Middle section of a micro servo's body, 100,000 a year. It carries motor, sensor and gear shafts.

Datum: centre of its lower face; X lengthwise, Z up, mm.
- Bottom cover at Z 0: 23 × 12, with lips 0.3 × 0.6 along the walls' inner half.
- Top cover at Z 13: 22.77 × 11.77. It holds shaft ends, so locate it to 0.02.
- Motor, X −5.7: can 8 (X) × 10, front at Z 10, bush 4 × 0.6 above.
- Fixed pin, X 0: 1 across, foot at Z 8.5. Its 9.62 gear starts at Z 11.
- Turning stem, X 5.6: 1 across. Its gear starts at Z 12.1.
- Sensor on the stem's line: 8 × 8 × 2.8, corners cut off by 1.6, top at Z 10. Hooks 2 wide at Y ±4 catch 0.9 higher.
- Four 1.2 screws pass at X ±10, Y ±4.5.
- Five 0.7 wires leave side by side at +X, Z 0.6 to 1.3.

Pin and stem push sideways with up to 20 N.

Everything hangs on one level, so I put a 0.8 mm deck at Z 10 and leave the section open at both ends. Glass-filled nylon, injection moulded, keeps the shaft lines stiff in 0.8 mm walls. The rooms above and below the deck open away from it with half a degree of draft, and the screw ways are cones that meet half way.

A 4.02 mm hole centres the motor's bush, and a partition against the can's flat stops it turning. The pin gets a blind seat with three crush flats on a 0.94 mm circle, which grip it although moulded bores vary. The stem runs in a 1.03 mm hole, lengthened by a bush up to its gear. That bush is a 240° horseshoe, because a full ring of 1.4 mm radius would foul the 9.62 mm gear.

Two windows take the sensor's hooks, and four ribs, 0.04 mm tight, stop it rocking. Lips on top locate the cover; rebates below take the other cover's lips.

The part in CadQuery (millimetres):

```python
"""Middle case, built up from the centre of its lower face. Names in _Z are heights above the servo's base, 3.5 mm lower."""

import math
import cadquery as cq

CASE_LENGTH, CASE_WIDTH, CORNER_R = 23.0, 12.0, 0.7
LOWER_SEAM_Z = 3.5
UPPER_SEAM_Z = 16.5
SEAM_BREAK = 0.1
DRAFT = 0.5
WALL = 0.8
INSIDE_R = 0.3
ROOM_CORNER_R = 0.5
LIP_WIDTH, LIP_HEIGHT, LIP_PLAY, LIP_END = 0.3, 0.6, 0.1, 0.5  # stepped lips at both seams
LOCATING_PLAY = 0.02  # beside the upper lips, which set the top cover's two bearings over the deck's
LEAD_IN = 0.15  # chamfer of bores and shaft ends
MIDDLE_HEIGHT = UPPER_SEAM_Z - LOWER_SEAM_Z
MIDDLE_TAPER = 2 * MIDDLE_HEIGHT * math.tan(math.radians(DRAFT))
DECK_LENGTH, DECK_WIDTH = CASE_LENGTH - MIDDLE_TAPER, CASE_WIDTH - MIDDLE_TAPER
DECK_Z = 14.3  # sunk under the upper seam, to give the gears their width
UNDER_DECK_Z = DECK_Z - WALL
OUTPUT_X, GEAR_CENTRES = 5.6, 5.6
MOTOR_CENTRES = 5.7
IDLER_X = OUTPUT_X - GEAR_CENTRES
MOTOR_X = IDLER_X - MOTOR_CENTRES
SCREW_X, SCREW_Y = 10.0, 4.5
SCREW_CLEAR_D = 1.3
POST_R = 1.5
FACE_1 = 0.8
DECK_GAP = 0.2
WHEEL_GAP = 0.3
RUNNING_PLAY = 0.03  # bores and seats are moulded on ground core pins
LIGHT_PRESS = 0.01
GEAR_1_Z = DECK_Z + DECK_GAP
GEAR_2_Z = GEAR_1_Z + FACE_1 + WHEEL_GAP
STEM_D = 1.0
BUSH_R, BUSH_ANGLE = 1.4, 240  # horseshoe on the deck, open toward gear 1
PIN_D = 1.0
PIN_Z = 12.0
PIN_BOSS_D = 2.6
PIN_PAD_D = 2.2
PIN_FLATS, PIN_GRIP_D = 3, 0.94  # crush flats in the foot of its seat, and the circle between them, which may come out 0.01 under to 0.05 over
MOTOR_D = 10.0
MOTOR_FLATS = 8.0
MOTOR_BUSH_D = 4.0
MOTOR_PLAY = 0.1
PARTITION_Z = 8.0
POT_SIZE = 8.0
POT_HEIGHT = 2.8
CLIP_WIDTH = 2.0
CLIP_THICKNESS = 0.45
CLIP_BARB = 0.3
CLIP_SLIT = 0.35
CLIP_PLAY = 0.1  # in the deck's windows, and over the deck
RIB_PITCH, RIB_WIDTH, RIB_CRUSH, RIB_RAMP = 3.8, 0.6, 0.04, 0.6  # four ribs of the case grip the housing's sides
POT_Z = UNDER_DECK_Z - POT_HEIGHT
WIRE_D, WIRE_PITCH, WAYS = 0.7, 0.75, 5
NOTCH_WIDTH = WAYS * WIRE_PITCH + 0.15

deck, under_deck, pin_floor = (z - LOWER_SEAM_Z for z in (DECK_Z, UNDER_DECK_Z, PIN_Z))


def level(height, x=0.0):
    return cq.Workplane("XY", origin=(x, 0, height))


def underside(x):
    """The lower face of the deck, facing down."""
    return cq.Workplane(cq.Plane((x, 0, under_deck), (1, 0, 0), (0, 0, -1)))


def sector(inner_r, outer_r, angle, height):
    """A piece of a ring, symmetric about +X."""
    c, s = math.cos(math.radians(angle / 2)), math.sin(math.radians(angle / 2))
    return (
        cq.Workplane("XY")
        .moveTo(outer_r * c, -outer_r * s)
        .threePointArc((outer_r, 0), (outer_r * c, outer_r * s))
        .lineTo(inner_r * c, inner_r * s)
        .threePointArc((inner_r, 0), (inner_r * c, -inner_r * s))
        .close()
        .extrude(height)
    )


def drafted(outline, height):
    """The room that a core of this outline leaves: it narrows upward, and its ceiling is rounded."""
    return (
        cq.Workplane("XY")
        .placeSketch(outline)
        .extrude(height, taper=DRAFT)
        .faces(">Z")
        .edges()
        .fillet(INSIDE_R)
    )


def room_outline(length, width):
    """The inside of the case's walls, less a post in each corner."""
    wall_x, wall_y = length / 2 - WALL, width / 2 - WALL
    post_x, post_y = SCREW_X - POST_R, SCREW_Y - POST_R
    points = [
        (wall_x, -post_y), (wall_x, post_y), (post_x, post_y),
        (post_x, wall_y), (-post_x, wall_y), (-post_x, post_y),
        (-wall_x, post_y), (-wall_x, -post_y), (-post_x, -post_y),
        (-post_x, -wall_y), (post_x, -wall_y), (post_x, -post_y),
    ]
    return (
        cq.Sketch()
        .polygon(points + points[:1])
        .vertices("not(>X or <X or >Y or <Y)")
        .fillet(POST_R)
        .reset()
        .vertices(">X or <X or >Y or <Y")
        .fillet(ROOM_CORNER_R)
        .reset()
    )


def lip_outline(length, width, play=0.0):
    """The inner half of the four walls between the posts: a lip, or with play the rebate that takes it."""
    side, end = 2 * (SCREW_X - POST_R - LIP_END + play), 2 * (SCREW_Y - POST_R - LIP_END + play)
    x, y = (length + LIP_WIDTH) / 2 - WALL, (width + LIP_WIDTH) / 2 - WALL
    return (
        cq.Sketch()
        .push([(0, -y), (0, y)])
        .rect(side, LIP_WIDTH + 2 * play)
        .reset()
        .push([(-x, 0), (x, 0)])
        .rect(LIP_WIDTH + 2 * play, end)
        .reset()
    )


def motor_pocket(play, height):
    """The drafted room of the motor's can, round with two flats."""
    flats = cq.Workplane("XY").rect(MOTOR_FLATS + play, 2 * MOTOR_D).extrude(height, taper=DRAFT)
    return (
        cq.Workplane("XY")
        .circle((MOTOR_D + play) / 2)
        .extrude(height, taper=DRAFT)
        .intersect(flats)
        .faces(">Z")
        .edges()
        .fillet(INSIDE_R)
    )


def crush_ribs():
    """Four round-nosed ribs from the side walls, which hang from the deck and hold the potentiometer without shake."""
    nose = POT_SIZE / 2 - RIB_CRUSH
    reach = (DECK_WIDTH - WALL / 2) / 2 - nose
    foot, height = (POT_SIZE + RIB_RAMP) / 2, 1.5 * RIB_RAMP
    top = foot - height / math.tan(math.radians(65))
    ramp = (
        cq.Workplane("YZ")
        .polyline([(-foot, 0), (foot, 0), (top, height), (-top, height)])
        .close()
        .extrude(RIB_PITCH, both=True)
    )
    return (
        cq.Workplane("XY")
        .rarray(RIB_PITCH, 2 * nose + reach, 2, 2)
        .slot2D(reach, RIB_WIDTH, 90)
        .extrude(POT_HEIGHT)
        .cut(ramp)
    )


partition_x = MOTOR_X + (MOTOR_FLATS + MOTOR_PLAY + WALL) / 2
room = drafted(room_outline(CASE_LENGTH, CASE_WIDTH), under_deck)
gear_tray = drafted(room_outline(DECK_LENGTH, DECK_WIDTH), MIDDLE_HEIGHT - deck)
pocket = motor_pocket(MOTOR_PLAY + 2 * under_deck * math.tan(math.radians(DRAFT)), under_deck)
rebates, lips = lip_outline(CASE_LENGTH, CASE_WIDTH, LIP_PLAY), lip_outline(DECK_LENGTH, DECK_WIDTH)

case = (
    cq.Workplane("XY")
    .placeSketch(cq.Sketch().rect(CASE_LENGTH, CASE_WIDTH).vertices().fillet(CORNER_R).reset())
    .extrude(MIDDLE_HEIGHT, taper=DRAFT)
    .faces(">Z")
    .edges()
    .chamfer(SEAM_BREAK)
    .cut(room)
    .cut(gear_tray.rotate((0, 0, 0), (1, 0, 0), 180).translate((0, 0, MIDDLE_HEIGHT)))
)

# Motor pocket: the posts take the can's round, the partition its flat
partition = underside(partition_x).rect(WALL, DECK_WIDTH - WALL).extrude(UNDER_DECK_Z - PARTITION_Z, taper=DRAFT)
motor_bore = MOTOR_BUSH_D + LOCATING_PLAY
case = (
    case.cut(pocket.translate((MOTOR_X, 0, 0)))
    .union(partition)
    .copyWorkplane(underside(MOTOR_X))
    .cskHole(motor_bore, motor_bore + 2 * LEAD_IN, 90, WALL)
)

# Blind press seat of the idler pin, with a thrust pad for gear 1
pin_boss = underside(IDLER_X).circle(PIN_BOSS_D / 2).extrude(under_deck - pin_floor + WALL, taper=DRAFT)
pin_pad = level(deck, IDLER_X).circle(PIN_PAD_D / 2).extrude(DECK_GAP)
case = (
    case.union(pin_boss)
    .union(pin_pad)
    .copyWorkplane(level(deck + DECK_GAP, IDLER_X))
    .cskHole(PIN_D - LIGHT_PRESS, PIN_D + 2 * LEAD_IN, 90, GEAR_1_Z - PIN_Z)
)

# The seat's round mouth locates the pin, and the flats under it grip
grip_corners_d = PIN_GRIP_D / math.cos(math.pi / PIN_FLATS)
grip = level(pin_floor, IDLER_X).polygon(PIN_FLATS, grip_corners_d).extrude(under_deck - pin_floor)
flats = level(pin_floor, IDLER_X).circle(PIN_D / 2 + LEAD_IN).extrude(under_deck - pin_floor).cut(grip)
case = case.union(flats)

# Bearing of the output stem, which also carries gear 2
stem_bore = STEM_D + RUNNING_PLAY
bush = sector(stem_bore / 2, BUSH_R, BUSH_ANGLE, GEAR_2_Z - DECK_Z)
case = (
    case.copyWorkplane(underside(OUTPUT_X))
    .cskHole(stem_bore, stem_bore + 4 * LEAD_IN, 90, WALL)
    .union(bush.translate((OUTPUT_X, 0, deck)))
)

# Ribs that grip the potentiometer, and windows for its clips
window = CLIP_THICKNESS + CLIP_BARB + CLIP_SLIT
window_y = (POT_SIZE + CLIP_PLAY - window) / 2
windows = (
    level(under_deck, OUTPUT_X)
    .pushPoints([(0, -window_y), (0, window_y)])
    .rect(CLIP_WIDTH + CLIP_PLAY, window)
    .extrude(WALL)
)
case = case.union(crush_ribs().translate((OUTPUT_X, 0, POT_Z - LOWER_SEAM_Z))).cut(windows)

# Seams, wire notch and screw ways
upper_lips = (
    level(MIDDLE_HEIGHT)
    .placeSketch(lips)
    .extrude(LIP_HEIGHT)
    .faces(">Z")
    .edges(">X or <X or >Y or <Y")
    .chamfer(SEAM_BREAK)
)
notch = level(0, CASE_LENGTH / 2).rect(3 * WALL, NOTCH_WIDTH).extrude(LIP_HEIGHT + WIRE_D)
half_way = MIDDLE_HEIGHT / 2
mouth = SCREW_CLEAR_D / 2 + half_way * math.tan(math.radians(DRAFT))
screw_way = (
    cq.Workplane("XZ")
    .polyline([(0, 0), (mouth, 0), (SCREW_CLEAR_D / 2, half_way), (mouth, MIDDLE_HEIGHT), (0, MIDDLE_HEIGHT)])
    .close()
    .revolve(360, (0, 0), (0, 1))
    .val()
)
screw_ways = cq.Workplane("XY").rarray(2 * SCREW_X, 2 * SCREW_Y, 2, 2).eachpoint(lambda loc: screw_way.moved(loc))
case = (
    case.cut(cq.Workplane("XY").placeSketch(rebates).extrude(LIP_HEIGHT + LIP_PLAY))
    .union(upper_lips)
    .cut(notch)
    .cut(screw_ways)
)

result = case
```
